At a robot arm's elbow, this piece joins the forearm's tube to its worm wheel and turns with them through 170°. Datum: the joint's axis and mid-plane; x along the forearm.

- Pin: 12 mm, with a 6 mm wide flat 5 mm from its axis, 14 mm off the mid-plane, facing away from the forearm.
- Two ball bearings: flange faces 47.8 mm apart, inner rings 14.9 outside. Assembly may draw them 0.1 closer.
- Wheel: 12 mm wide, bore 12, radius 21.6, with a 5 mm dowel hole 12 mm from the axis. The worm's thread comes within 18 mm of the axis.
- Tube: 50 wide, its underside 10.5 above the axis, starting at x 30. M5 threads behind its wall at x 54 and 82, 11 to either side; 25 mm cap screws reach them from below, through 14 mm of this piece.

Peak torque is 30 N m. Two a year, indoors.

The wheel must sit in the middle and the pin be held on both sides of it, so the piece is a fork, milled from 6061-T6 bar. It is 42 mm wide and 21 high, which brings its top to the tube. A 12.2 mm slot takes the wheel and leaves lugs of 14.9 mm.

A 5 mm dowel through both lugs drives the wheel. At 30 N m it carries 30 / 0.012 = 2,500 N, which is 64 MPa in double shear.

Bosses of 14.5 mm touch only the bearings' inner rings. They are 47.3 mm over their ends: 0.5 of play, and 0.4 once assembly draws the bearings in. The end is rounded at 10.5 mm and passes the worm by 7.5.

The M5 heads are sunk 7 mm, which leaves the 14 mm asked for. An M4 set screw from the back bears on the pin's flat.

The model, in CadQuery:

```python
"""Elbow knuckle. Of its play, 0.1 goes when assembly draws the two bearings closer."""

import cadquery as cq

CLEAR = {3: 3.4, 4: 4.5, 5: 5.5, 6: 6.6, 8: 9, 12: 12.5}
PIVOT_BEARING = (12, 21, 5)
PIVOT_FLANGE = (23, 1.1)
PRESS = 0.01  # taken twice off the diameter of the dowel's seat
MOUTH = 0.4  # lead-in chamfer of a fitted bore
END_PLAY = 0.5
WHEEL_FACE = 12
ELBOW_DOWEL = 12
DOWEL_D = 5
DOWEL_SEAT = DOWEL_D - 2 * PRESS
KNUCKLE_W, KNUCKLE_H, KNUCKLE_L, KNUCKLE_SLOT, KNUCKLE_GRUB, KNUCKLE_BOSS = 42, 21, 92, 43, 14, 14.5
KNUCKLE_SCREWS = [(x, z) for x in (54, 82) for z in (-11, 11)]
TUBE_W = 50

KNUCKLE_GAP, KNUCKLE_SINK = WHEEL_FACE + 0.2, (9.5, 7)
ELBOW_INSIDE = 2 * (TUBE_W / 2 - PIVOT_FLANGE[1])  # between the two bearings, whose flanges lie inside
over_bosses = ELBOW_INSIDE - END_PLAY
dowel = ELBOW_DOWEL

half = over_bosses / 2
boss = cq.Workplane("XY").circle(KNUCKLE_BOSS / 2).extrude(half, both=True)
pivot = cq.Workplane("XY").circle(PIVOT_BEARING[0] / 2).extrude(half + 1, both=True)
wheel_slot = (
    cq.Workplane("XZ")
    .slot2D(2 * KNUCKLE_SLOT + KNUCKLE_GAP, KNUCKLE_GAP)  # takes the wheel
    .extrude(KNUCKLE_H, both=True)
)

knuckle = (
    cq.Workplane("XY")
    .moveTo(0, -KNUCKLE_H / 2)
    .lineTo(KNUCKLE_L, -KNUCKLE_H / 2)
    .lineTo(KNUCKLE_L, KNUCKLE_H / 2)
    .lineTo(0, KNUCKLE_H / 2)
    .threePointArc((-KNUCKLE_H / 2, 0), (0, -KNUCKLE_H / 2))
    .close()
    .pushPoints([(dowel, 0)])
    .circle(DOWEL_SEAT / 2)
    .extrude(KNUCKLE_W / 2, both=True)
    .union(boss)
    .cut(pivot)
)
knuckle = (
    knuckle.faces("<Z or >Z")
    .edges(cq.selectors.RadiusNthSelector(0))
    .chamfer(MOUTH)
    .cut(wheel_slot)
)
knuckle = (
    knuckle.copyWorkplane(cq.Workplane("XZ", origin=(0, -KNUCKLE_H / 2, 0)))
    .pushPoints(KNUCKLE_SCREWS)
    .cboreHole(CLEAR[5], *KNUCKLE_SINK)
)
grub = (
    cq.Workplane("YZ", origin=(-KNUCKLE_H / 2, 0, KNUCKLE_GRUB))
    .circle(4 / 2)
    .extrude(KNUCKLE_H / 2)
)

result = knuckle.cut(grub)
```
